Please design the shaft of a 1 kW servo motor. It turns at 3,000 rpm, delivers 9.6 N m at peak and takes 400 N sideways at z 203. All z are in mm from the motor's rear end, forward positive.

From the rear it carries:
- a resolver rotor, bore 9.52, z 8.1 to 24.1, clamped by an M4 screw and washer;
- a 6203 bearing, bore 17, z 28 to 40;
- a brake hub, bore 22 H5, z 66.2 to 82.2, keyed 6 x 6 x 14, for 5.8 N m;
- a rotor core with end rings, bore 25, z 82.4 to 147.8;
- a 6205 bearing, bore 25, z 154 to 169, held by a 1.2 mm circlip;
- an oil seal for 25 mm, z 171.7 to 178.7.

The gearbox needs 19 k6 from z 179 to 224, a 6 x 6 x 32 key centred on z 203, and an M6 centre thread. Volume is 8,000 a year.

Everything must slide on from one end or the other, so the diameters fall both ways from a single 31 mm collar. The collar stops the rotor on one side and the front bearing on the other, and stays below that bearing's 33.6 mm inner ring.

Stress doesn't size the shaft. At the inner end of the output keyway the moment is 400 N x 16 mm = 6.4 N m. With 9.6 N m of torque, a 15.5 mm round sees 29 MPa. The seal decides the steel: its lip needs a hard track, so I turn 42CrMo4 and induction harden that zone.

The track is 24.9 mm, so the 25 mm bearing passes it without scraping. Bearing seats are 0.01 mm over size and the rotor's is 0.06 over. The hub's seat is 22.02 mm, with a tolerance of +0/-0.006, so it is always tight in the H5 bore of at most 22.009 mm. It has to be, since only that fit keeps the hub from sliding rearward. The keyways are 5.97 mm wide for a tight key. The tail ends 0.5 mm inside the resolver's rotor, so the washer clamps the rotor and not the shaft.

The part in FreeCAD (millimetres):

```python
"""Shaft."""

import FreeCAD as App
import Part
from FreeCAD import Vector

SEAL_D = 25
FRONT, FRONT_Z = (25, 52, 15, 33.6), 154
REAR, REAR_Z = (17, 40, 12, 24.4), 28
CIRCLIP_GROOVE_D = 23.9
CIRCLIP_GROOVE_W = 1.3
SHEET, SHEETS, STACK_Z = 0.35, 164, 86.4
STACK = SHEET * SHEETS
STACK_TOP = STACK_Z + STACK
BALANCE_T = 4
OUT_D, OUT_Z, OUT_L = 19, 179, 45
OUT_SEAT_D = OUT_D + 0.01
KEY_W = 6
KEY_DEEP = 3.5
KEYWAY_W = KEY_W - 0.03
OUT_KEY_L, OUT_KEY_Z, HUB_KEY_L = 32, 203, 14
END_THREAD, END_THREAD_L = 6, 14
COLLAR_D, ROTOR_BORE, HUB_BORE, NECK_D = 31, 25, 22, 21.5
TAIL_THREAD = 4
TAIL_THREAD_L = 9
PRESS = 0.02  # at most, of the brake's hub, which its key drives
YOKE_Z = 41
YOKE_H = 19.5
AIR_GAP = 0.2
ARMATURE_T = 4.8
ARMATURE_Z = YOKE_Z + YOKE_H + AIR_GAP
DISC_Z = ARMATURE_Z + ARMATURE_T
HUB_L = 16
HUB_Z = DISC_Z + 0.7
RESOLVER_H = 16
RESOLVER_BORE = 9.52
RESOLVER_TOP = 24.1
RESOLVER_Z = RESOLVER_TOP - RESOLVER_H
TAIL_Z = RESOLVER_Z + 0.5  # short of the rotor's end, so that the washer clamps it


def half_section(*points):
    """A closed outline of (radius, z), to be revolved about z."""
    corners = [Vector(r, 0, z) for r, z in points]
    return Part.Face(Part.makePolygon(corners + corners[:1]))


def revolved(section):
    return Part.makeSolid(section.revolve(Vector(0, 0, 0), Vector(0, 0, 1), 360))


def frustum(r0, z0, r1, z1):
    return half_section((0, z0), (r0, z0), (r1, z1), (0, z1))


def tapped(places, d, z, depth, way):
    """Blind tapped holes from the face at z, upward (way 1) or downward (-1): thread, run-out and drill point."""
    core = {3: 2.5, 4: 3.3, 6: 5}[d] / 2
    drilled = depth + 3 * (d - 2 * core)
    hole = revolved(half_section((0, 0), (d / 2, 0), (d / 2, way * depth), (core, way * depth), (core, way * drilled), (0, way * (drilled + 0.6 * core))))
    return [hole.translated(Vector(x, y, z)) for x, y in places]


FRONT_SEAT_D, REAR_SEAT_D, TRACK_D = FRONT[0] + 0.01, REAR[0] + 0.01, SEAL_D - 0.1  # the track is h11, and the bearing clears it
ROTOR_SEAT_D, HUB_SEAT_D, RESOLVER_SEAT_D = ROTOR_BORE + 0.06, HUB_BORE + PRESS, RESOLVER_BORE - 0.02
COLLAR_Z, HUB_TOP, SHAFT_TOP = STACK_TOP + BALANCE_T, HUB_Z + HUB_L, OUT_Z + OUT_L
CIRCLIP_Z = FRONT_Z + FRONT[2]
KEYWAYS = [(OUT_D, OUT_KEY_Z, OUT_KEY_L), (HUB_BORE, HUB_Z + HUB_L / 2, HUB_KEY_L)]
SHAFT_REAR = [(RESOLVER_SEAT_D, TAIL_Z, 0.5), (REAR_SEAT_D, RESOLVER_TOP, 0.5), (NECK_D, REAR_Z + REAR[2], 0.3),
              (HUB_SEAT_D, HUB_Z - 1, 0.25), (ROTOR_SEAT_D, HUB_TOP, 0.5), (COLLAR_D, COLLAR_Z, 0.3)]
SHAFT_FRONT = [(OUT_SEAT_D, SHAFT_TOP, 1), (TRACK_D, OUT_Z, 1), (FRONT_SEAT_D, CIRCLIP_Z, 0.3), (COLLAR_D, FRONT_Z, 0.3)]


def shaft_steps(steps, way):
    points, last = [], 0
    for d, z, lead in steps:
        points += [(last, z), (d / 2 - lead, z), (d / 2, z + way * lead)] if lead else [(last, z), (d / 2, z)]
        last = d / 2
    return points


def slot(x, z, length, width):
    """An upright slot with round ends, centred on z in the plane at x."""
    r = width / 2
    low, high = z - length / 2 + r, z + length / 2 - r
    return Part.Face(Part.Wire([
        Part.Arc(Vector(x, r, high), Vector(x, 0, high + r), Vector(x, -r, high)).toShape(),
        Part.LineSegment(Vector(x, -r, high), Vector(x, -r, low)).toShape(),
        Part.Arc(Vector(x, -r, low), Vector(x, 0, low - r), Vector(x, r, low)).toShape(),
        Part.LineSegment(Vector(x, r, low), Vector(x, r, high)).toShape(),
    ]))


groove = CIRCLIP_GROOVE_D / 2
shaft = revolved(half_section(*shaft_steps(SHAFT_REAR, 1), *reversed(shaft_steps(SHAFT_FRONT, -1))))
shaft = shaft.cut(revolved(half_section((groove, CIRCLIP_Z), (COLLAR_D, CIRCLIP_Z), (COLLAR_D, CIRCLIP_Z + CIRCLIP_GROOVE_W), (groove, CIRCLIP_Z + CIRCLIP_GROOVE_W))))
for d, z, length in KEYWAYS:
    shaft = shaft.cut(slot(d / 2 - KEY_DEEP, z, length, KEYWAY_W).extrude(Vector(KEY_W, 0, 0)))
for d, z, length, way in ((END_THREAD, SHAFT_TOP, END_THREAD_L, -1), (TAIL_THREAD, TAIL_Z, TAIL_THREAD_L, 1)):
    shaft = shaft.cut(tapped([(0, 0)], d, z, length, way))
    shaft = shaft.cut(revolved(frustum(d / 2, z + way * d / 6, d / 2 + d / 6, z)))

result = shaft.removeSplitter()
Part.show(result)
```
